Three small blades swing freely under a robot mower's cutting disc at 2,800 rpm, and this part is the pivot of one, 80 mm from the spindle, which the owner undoes from below to change the blade. From the disc's underside, an M4 threaded insert goes 8 mm up, and the blade hangs below, 0.6 mm thick with a 6.3 mm hole; the blade pulls outward with 18 N, must never be clamped, and nothing may hang lower than 5 mm beneath it. The place is wet with grass sap and grit, and 180,000 are needed a year.

A plain screw would clamp the blade as soon as it was tightened. This one has a shoulder, 6 mm across and 1.2 mm long, that seats on the disc. The 0.6 mm blade keeps 0.6 mm of end play and 0.15 mm all round, so it swings however hard the screw is driven.

The head is 10 mm across, well over the 6.3 mm hole, and only 2.6 mm high. It has a 3 mm hexagon socket, 2 mm deep, which the owner reaches from below.

The thread has a relief 3.1 mm across under the shoulder, so that the shoulder can seat fully. About 6 mm of M4 thread is left for the insert, with thread lock against shaking loose. The blade's pull acts 0.9 mm from the disc: 18 × 0.9 = 16 N mm, or under 6 MPa in the relief.

Stainless 304 stands the sap. At 180,000 a year, heading and rolling the thread beat turning the whole screw. Head and shoulder hold 216 mm³, or 22 mm of 3.5 mm wire: that is over six diameters, and two blows gather only about four and a half, so the header needs three blows or more. The relief is narrower than the wire, and is turned before the thread is rolled; the screw is then passivated.

The model, in build123d:

```python
"""Blade screw. Its shoulder seats on the disc's insert at z = 0, so that the blade swings free.
It is drawn upside down: z points down from the disc's underside, and the thread runs to -z, up into the insert."""

from build123d import *

CUT_HEIGHT = 60
DISC_FOOT = 61.2
CUT = Mode.SUBTRACT


def outline(points, plane=Plane.XY):
    """A closed sketch; a third number rounds that corner."""
    with BuildSketch() as sketch:
        Polygon(*[p[:2] for p in points], align=None)
        for p in points:
            if len(p) > 2 and p[2]:
                fillet(sketch.vertices().sort_by_distance(p[:2])[0], p[2])
    face = sketch.face()
    return plane * (face if face.normal_at().Z > 0 else -face)


def profile(points):
    """Half a section (radius, height), to revolve about z."""
    return outline(points, Plane.XZ)


RELIEF = (3.1, 1.4)     # of the blade screw's thread: diameter, length

shoulder = DISC_FOOT - CUT_HEIGHT
with BuildPart() as screw:
    revolve(profile([(0, -7.5), (1.6, -7.5), (2, -7), (2, -RELIEF[1]), (RELIEF[0] / 2, -RELIEF[1]), (RELIEF[0] / 2, 0), (3, 0), (3, shoulder), (5, shoulder), (5, shoulder + 2.6, 1), (0, shoulder + 2.6)]))
    with BuildSketch(Plane.XY.offset(shoulder + 2.6)):
        RegularPolygon(1.5, 6, major_radius=False)
    extrude(amount=-2, mode=CUT)

result = screw.part
```
